We need the dry lower housing of an underwater pool robot, good to 5 m. Datum: the upright pump motor's axis at the cover's sealing face; x right, y forward, z up.

The oval cover, 218 × 120, is centred at (3, 12), sealed by 3 mm cord and held by clips round its edge. It carries the pump motor, 63 across and 76 deep, with a 22 mm boss at its lower end that reaches 4 deeper. A 36 mm gearmotor lies along x at y 27, z −27. Its flange enters from the right at x 122: a 41 mm spigot, 2.5 mm O-ring and screws 28 out, at 30° and 210° up from forward. Four screwed feet stand at x ±78, y −16 and 22, z −66. A 48 × 60 board sits at (−58, 12), z −34, with holes 40 × 52 apart. Its lamp shines forward through a screwed-on glass at x −24, z −18. A brush tunnel of 40 mm radius runs along x at y 77, z −75. 100,000 a year.

Sealing faces decide the material. Nylon would swell and move them, so I use PBT with 30 % glass, injection moulded with 3 mm walls.

A box deep enough for the pump motor everywhere would hit the brush tunnel. The main bowl is therefore shallow, and only a round well, about 66 inside, goes down for the motor. The bowl's front is scooped to a 42.5 radius, which clears the tunnel by 2.4. The well comes closer: it passes the tunnel by just under 1 mm. The widest flat part of the floor spans about 64; at 0.05 MPa it sees roughly 11 MPa.

An 8 mm brim gives the clips their grip. The groove in the rim is 2.3 deep, so the 3 mm cord is squeezed 23 %. On the right a neck pilots the flange's spigot, with a gland 44.8 across that squeezes its O-ring 24 %. The glass seat has its own groove and two bosses. Feet and board posts have blind pilots, so no screw opens a leak. Side cores form the neck and the glass seat.

The model, in CadQuery:

```python
"""Motor housing. The axes run as in the brief, whose datum lies at (0, -58, 110) here."""

import math
import cadquery as cq

DRAFT = 1.0
FINE_DRAFT = 0.6  # bosses, neck and well
PILOT = 3.1
BOSS = 7.8
SMALL_PILOT = 2.3
SMALL_BOSS = 6.0
TRACK_MODULE = 3
FRONT_TEETH = 40
FRONT_R = TRACK_MODULE * FRONT_TEETH / 2
BAND = 3
TREAD = 3.5
FRONT_AXLE = (0, FRONT_R + BAND / 2 + TREAD)
GEAR_MODULE = 2
PINION_TEETH = 12
RING_TEETH = 48
MESH = GEAR_MODULE * (RING_TEETH - PINION_TEETH) / 2
DRIVE_ANGLE, BRUSH_ANGLE = 150, -58  # where the two pinions stand in the ring gear
DRIVE_AXLE, BRUSH_AXLE = ((MESH * math.cos(math.radians(a)), FRONT_AXLE[1] + MESH * math.sin(math.radians(a))) for a in (DRIVE_ANGLE, BRUSH_ANGLE))
FRONT_BRUSH_R = 35.5
FRONT_TUNNEL = FRONT_BRUSH_R + 2
UNIT = (-98, 104, -98, 6, 51.9)  # x0, x1, y0, y1, corner radius
UNIT_WALL = 3
UNIT_FLOOR = 58.5
UNIT_RIM = 105.6
UNIT_TOP = 110
UNIT_BRIM = 8
UNIT_LEGS, UNIT_SEAT = [(x, y) for x in (-78, 78) for y in (-74, -36)], 44
PUMP_AT = (0, -58)
PUMP_D = 63
PUMP_END = 34
NECK_D, NECK_END, NECK_EARS, NECK_TURN, NECK_RING = 49.4, 122.4, 28, -60, 41  # the gearmotor's neck; its O-ring seals on the flange's spigot
BOARD_AT = (-58, -46, 76)
BOARD_HOLES = [(x, y) for x in (-20, 20) for y in (-26, 26)]
SIGHT_AT = (-24, 92)
SIGHT_FACE = 12.7
SIGHT_SCREWS = 18
SIGHT_RING = (-12.2, 12.2, -5.5, 5.5, 5.4)  # the line of its O-ring
SIDE = "YZ"  # outlines in (y, z), heights along x


def lean(height, draft=DRAFT):
    return abs(height) * math.tan(math.radians(draft))


def polar(r, angle, about=(0, 0)):
    return about[0] + r * math.cos(math.radians(angle)), about[1] + r * math.sin(math.radians(angle))


def outline(oblong, z=0, inset=0, at="XY"):
    """A closed wire round a rectangle (x0, x1, y0, y1, radius), moved inward by inset."""
    x0, x1, y0, y1, r = oblong
    x0, x1, y0, y1, r = x0 + inset, x1 - inset, y0 + inset, y1 - inset, r - inset
    return (
        cq.Workplane(at)
        .workplane(offset=z)
        .moveTo(x0 + r, y0)
        .lineTo(x1 - r, y0)
        .tangentArcPoint((x1, y0 + r), relative=False)
        .lineTo(x1, y1 - r)
        .tangentArcPoint((x1 - r, y1), relative=False)
        .lineTo(x0 + r, y1)
        .tangentArcPoint((x0, y1 - r), relative=False)
        .lineTo(x0, y0 + r)
        .tangentArcPoint((x0 + r, y0), relative=False)
        .close()
        .val()
    )


def stacked(oblong, levels, at="XY"):
    """An outline lofted straight through levels (height, inset)."""
    return cq.Workplane(obj=cq.Solid.makeLoft([outline(oblong, z, inset, at) for z, inset in levels], True))


def drafted(oblong, z0, z1, draft=DRAFT, inset=0, at="XY"):
    """An outline at z0, drawn to z1 and narrowing on the way (widening, if the draft is negative)."""
    return stacked(oblong, [(z0, inset), (z1, inset + lean(z1 - z0, draft))], at)


def turned(profile, place=(0, 0), at="XY"):
    """A profile (radius, height) revolved about an upright axis through place."""
    return cq.Workplane(at).center(*place).transformed(rotate=(90, 0, 0)).polyline(profile).close().revolve(360, (0, 0, 0), (0, 1, 0))


def post(place, z0, z1, d, draft=FINE_DRAFT, at="XY"):
    """A round boss or hole, d across at its tip z1 and wider at its root z0."""
    return turned([(0, z0), (d / 2 + lean(z1 - z0, draft), z0), (d / 2, z1), (0, z1)], place, at)


def bore(place, z0, z1, d, at="XY"):
    return post(place, z0, z1, d, 0, at)


def pilot(place, mouth, end, d=PILOT, at="XY"):
    """A thread-forming screw's hole, with its lead-in."""
    way = math.copysign(1, end - mouth)
    return turned([(0, mouth - way), (d / 2 + 0.5, mouth - way), (d / 2 + 0.5, mouth), (d / 2, mouth + 0.6 * way), (d / 2 - lean(end - mouth, 0.55), end), (0, end)],
                  place, at)


def unit_body(inset):
    """The housing as a solid: its front rises over the brush tunnel, and a well takes the pump motor."""
    bowl = drafted(UNIT, UNIT_TOP + (1 if inset else 0), UNIT_FLOOR + inset, inset=inset).cut(bore(BRUSH_AXLE, -200, 200, 2 * (FRONT_TUNNEL + 5 + inset), SIDE))
    return bowl.union(post(PUMP_AT, UNIT_FLOOR + 5, PUMP_END - 10 + inset, PUMP_D + 9 - 2 * inset))


def neck_bore():
    """It pilots the flange's spigot, behind the gland of the O-ring."""
    r = NECK_RING / 2
    return turned([(0, 76), (r - 0.35, 76), (r + 0.1, NECK_END - 3.8), (r + 0.5, NECK_END - 3.4), (r + 1.9, NECK_END - 3.4), (r + 1.9, NECK_END - 0.5),
                   (r + 2.3, NECK_END), (r + 2.3, NECK_END + 1), (0, NECK_END + 1)], DRIVE_AXLE, SIDE)


NECK_SCREWS = [polar(NECK_EARS, NECK_TURN + a, DRIVE_AXLE) for a in (90, 270)]
SIGHT = cq.Plane(origin=(SIGHT_AT[0], SIGHT_FACE, SIGHT_AT[1]), xDir=(-1, 0, 0), normal=(0, 1, 0))  # the face that the glass lies on


def sight_hole():
    return drafted(SIGHT_RING, 1, -11, DRAFT, 1.9, SIGHT)


housing = unit_body(0)

# Brim, neck with its two bosses, and legs
housing = housing.union(stacked(UNIT, [(UNIT_RIM - 0.2, 1), (UNIT_RIM, -UNIT_BRIM), (UNIT_TOP, 0.15 - UNIT_BRIM)]))
housing = housing.union(post(DRIVE_AXLE, 76, NECK_END, NECK_D, at=SIDE))
for p in NECK_SCREWS:
    housing = housing.union(post(p, 78, NECK_END, BOSS, at=SIDE))
for p in UNIT_LEGS:
    housing = housing.union(post(p, UNIT_FLOOR + 1, UNIT_SEAT, BOSS))

# Seat of the sight glass, with its two bosses
housing = housing.union(drafted(SIGHT_RING, 0, -8, -DRAFT, -2.4, SIGHT))
for s in (-1, 1):
    housing = housing.union(post((s * SIGHT_SCREWS, 0), -8, 0, SMALL_BOSS + 1.2, at=SIGHT))

housing = housing.cut(unit_body(UNIT_WALL)).cut(neck_bore())

# Posts for the board
for x, y in BOARD_HOLES:
    housing = housing.union(post((BOARD_AT[0] + x, BOARD_AT[1] + y), UNIT_FLOOR + 1, BOARD_AT[2], SMALL_BOSS))

# O-ring grooves, sight hole and screw holes
housing = housing.cut(drafted(UNIT, UNIT_TOP - 2.3, UNIT_TOP + 1, -2, -4.6).cut(drafted(UNIT, UNIT_TOP - 3, UNIT_TOP + 2, 2, -0.6)))
housing = housing.cut(sight_hole())
housing = housing.cut(drafted(SIGHT_RING, -1.15, 1, -2, -1, SIGHT).cut(drafted(SIGHT_RING, -2, 2, 2, 0.97, SIGHT)))
for s in (-1, 1):
    housing = housing.cut(pilot((s * SIGHT_SCREWS, 0), 0, -7.6, SMALL_PILOT, SIGHT))
for p, end in zip(NECK_SCREWS, (87, 103.5)):
    housing = housing.cut(pilot(p, NECK_END, end, at=SIDE))
for p in UNIT_LEGS:
    housing = housing.cut(pilot(p, UNIT_SEAT, UNIT_FLOOR + 0.4))
for x, y in BOARD_HOLES:
    housing = housing.cut(pilot((BOARD_AT[0] + x, BOARD_AT[1] + y), BOARD_AT[2], UNIT_FLOOR + 3, SMALL_PILOT))

result = housing
```
